The wire drum of a spark-erosion machine is a stainless tube, 160 outside and 150 inside, and a disc in each end carries it on its shaft. The wire makes the tube live at about 90 V while the shaft is earthed, so the disc has to keep them apart. On the drum's axis the shaft has a 25 seat with a key 8 wide and 16 long that stands 3 proud, and the seat ends inside the drum at a 30 shoulder. The drum turns at 1370 rpm and reverses about every 23 s, with up to 3.8 N m from the motor, so no play may develop. Mist from the emulsion reaches it. At two per machine, 400 are needed each year.

Constant reversing would hammer any loose joint, so the disc is held without play at its rim. It is turned to 150.09 and pressed into the 150 tube, then two 4 mm pins go in through the tube's wall. Their holes end 62 from the axis, which leaves nearly 50 of laminate between hole and shaft.

Phenolic laminate insulates and is strong enough for the key. If one disc took all the torque, the key would press with 3.8 / 0.014 = 271 N on a straight flank of 3 x 8 mm, or 11 MPa. It is also much lighter than steel, so there is less to reverse.

The disc is 20 thick. That holds the whole 16 key and leaves 8 of material on each side of the pin holes. The keyway is milled with a 6 cutter, 7.94 to 7.96 wide with a rounded bottom. An 8 h9 key may be up to 0.036 narrower than 8, and in a keyway of 8 the reversing would hammer that gap wider. In this one every key presses in, by 0.004 to 0.06. The same gap could open in the shaft's own keyway, so the shaft's designer is asked to bed the key there in retaining compound. A 1 mm chamfer on the rim starts the disc into the tube, and 0.5 at both mouths of the bore starts the shaft. Turning suits a round part at 400 a year.

CAD program (build123d, mm):

```python
"""Drum disc."""

import math
from functools import cache
from build123d import *

ADD, CUT = Mode.ADD, Mode.SUBTRACT
UP = (0, 0, 1)
FRONT = (-1, 0, 0)
REAR = (1, 0, 0)
FAR = (0, 1, 0)
PRESS = 0.03
KEY_PRESS = 0.05  # the keyway, 7.94 to 7.96, is narrower than any 8 h9 key
DRUM_D = 160
DRUM_WALL = 5
DISC_T = 20
DRUM_PIN = (4, 16)  # spring pins through the tube into its discs


def span(size, middle=0):
    return middle - size / 2, middle + size / 2


def mid(reach):
    return sum(reach) / 2


def facing(point, way):
    """A place at the point with its z along the way."""
    return Plane(point, x_dir=FAR if abs(way[0]) == 1 else REAR, z_dir=way).location


def pad(sketch, axis, reach, mode=ADD, draft=0, edge=0, bevel=0):
    """Extrudes a sketch along an axis; the sketch shows the other two axes in the order x, y, z.
    With draft it narrows from the first limit to the second, where its edge is rounded or bevelled."""
    root, tip = reach if draft else sorted(reach)
    plane, way = {"X": (Plane.YZ.offset(root), REAR), "Y": (Plane.XZ.offset(-root), FAR), "Z": (Plane.XY.offset(root), UP)}[axis]
    step = Vector(way) * (tip - root)

    def tapered(face):
        solid = Solid.extrude_taper(face if face.normal_at().Z > 0 else -face, (0, 0, step.length), draft)
        if edge:
            solid = solid.fillet(edge, solid.faces().sort_by(Axis.Z)[-1].edges())
        if bevel:
            solid = solid.chamfer(bevel, None, solid.faces().sort_by(Axis.Z)[-1].edges())
        return plane * (solid if step.dot(plane.z_dir) > 0 else solid.mirror(Plane.XY))
    add([tapered(face) if draft else Solid.extrude(plane * face, step) for face in sketch.faces()], mode=mode)


def block(x, y, z, mode=ADD, r=0, axis="Z", **taper):
    """A box between the given limits, its edges along the axis rounded. A list of limits across the axis makes a pattern."""
    us, vs, reach = {"X": (y, z, x), "Y": (x, z, y), "Z": (x, y, z)}[axis]
    centres = {}
    for u in us if isinstance(us, list) else [us]:
        for v in vs if isinstance(vs, list) else [vs]:
            centres.setdefault((abs(u[1] - u[0]), abs(v[1] - v[0])), []).append((mid(u), mid(v)))
    with BuildSketch() as section:
        for size, places in centres.items():
            with Locations(*places):
                if r:
                    RectangleRounded(*size, r)
                else:
                    Rectangle(*size)
    pad(section.sketch, axis, reach, mode, **taper)


def rod(axis, d, reach, *centres, mode=ADD, **taper):
    with BuildSketch() as section, Locations(*(centres or [(0, 0)])):
        Circle(d / 2)
    pad(section.sketch, axis, reach, mode, **taper)


def bore(axis, d, reach, *centres):
    rod(axis, d, reach, *centres, mode=CUT)


def turned(axis, profile, mode=ADD):
    """Revolves a closed profile of (diameter, station) about an axis through the origin."""
    with BuildSketch() as section:
        Polygon(*[(d / 2, s) for d, s in profile], align=None)
    lie = {"X": Rot(0, 90, 0), "Y": Rot(-90, 0, 0), "Z": Rot()}[axis]
    add(lie * Solid.revolve(Plane.XZ * section.face(), 360, Axis.Z), mode=mode)


def stepped(axis, start, *steps, hole=0, lead=0.5):
    """A shaft or sleeve from start through steps of (diameter, end), chamfered at both ends."""
    way, stations = math.copysign(lead, steps[0][1] - start), [start, *(end for _, end in steps)]
    skin = [(d, s) for (d, end), begin in zip(steps, stations) for s in (begin, end)]
    (first, a), (last, b) = skin[0], skin[-1]
    if lead:
        skin = [(first - 2 * lead, a), (first, a + way), *skin[1:-1], (last, b - way), (last - 2 * lead, b)]
    turned(axis, [(hole, a), *skin, (hole, b)])


def lead_in(axis, d, station, length, inside=False):
    """Chamfers the edge of a step, or the mouth of a bore, from the station onward."""
    turned(axis, [(d + 2 * abs(length) * (1 if inside else -1), station), (d, station), (d, station + length)], CUT)


KEYS = {12: (4, 4, 2.5, 1.8), 14: (5, 5, 3, 2.3), 25: (8, 7, 4, 3.3)}  # DIN 6885: width, height, depth in the shaft and in the hub


def keyed_bore(axis, d, reach, press=0):
    width, _, _, depth = KEYS[d]
    width -= press
    bore(axis, d, reach)
    block(*{"X": (reach, span(width), (0, d / 2 + depth)), "Y": (span(width), reach, (0, d / 2 + depth)), "Z": ((0, d / 2 + depth), span(width), reach)}[axis], CUT)


DISC_PINS = [facing((x, 0, 0), way) for x, way in zip(span(DRUM_D), (FRONT, REAR))]


def disc_pin_holes():
    with Locations(*DISC_PINS):
        bore("Z", DRUM_PIN[0], (-DRUM_PIN[1] - 2, 0))


@cache
def make_drum_disc():
    """Insulates the drum from its shaft"""
    with BuildPart() as disc:
        stepped("Y", -DISC_T / 2, (DRUM_D - 2 * DRUM_WALL + 3 * PRESS, DISC_T / 2), lead=1)
        keyed_bore("Y", 25, span(DISC_T), KEY_PRESS)
        for side in (-1, 1):
            lead_in("Y", 25, side * DISC_T / 2, -side * 0.5, inside=True)
        bore("Y", KEYS[25][0] - KEY_PRESS, span(DISC_T), (0, 25 / 2 + KEYS[25][3]))  # the keyway is milled
        disc_pin_holes()
    return disc.part


result = make_drum_disc()
```
